In a variable vacuum capacitor, two sets of nested cups slide into each other with 0.5 mm gaps. We need a pin on the axis that leads them together during assembly and then bears the moving set until its drive is fitted.

Heights are from the floor of the fixed steel socket.

- Socket: 8 mm bore, 5 mm deep, 0.8 mm wall.
- The moving set has an 8.4 mm bore, closed at the top. In use its roof comes down to 30.5 mm and rises 15 mm from there.
- During assembly the cups start to mesh when the mouth of that bore is at 25 mm. A jig keeps the moving set square, and the pin must already be guiding by then.
- In use the pin must touch nothing but its socket.
- Axial load before the drive is fitted: 125 N.
- Socket and moving set differ by 3 kV peak, in a sealed vacuum.
- Yearly need: 2,000.

The pin spans two live electrodes in a vacuum, so it must insulate and give off no gas. That means alumina, isostatically pressed, fired and ground to 7.96 mm, which fits the 8 mm socket with a gap for brazing.

Length is a compromise between two heights. At 30 mm the pin stands 5 mm inside the moving bore when the cups begin to mesh, yet stays 0.5 mm short of the roof in use. Its side clearance is (8.4 − 7.96) / 2 = 0.22 mm. That is under half the cups' gap, so the pin touches first and the cups stay apart.

Both ends have 0.8 mm chamfers as a lead-in. They leave an end face of 6.36 mm, and 125 N on its 31.8 mm² is 3.9 MPa, very little for alumina in compression.

CAD program (CadQuery, mm):

```python
"""Centre pin."""

import cadquery as cq

FIT = 0.04  # the centring seats, off the shaft
LEAD_IN = 0.8
PIN_D, PIN_L = 8, 30  # leads the cups into mesh at sealing and bears the plunger until the nut is on

result = (
    cq.Workplane("XY")
    .circle((PIN_D - FIT) / 2)
    .extrude(PIN_L)
    .edges("%CIRCLE")
    .chamfer(LEAD_IN)
)
```
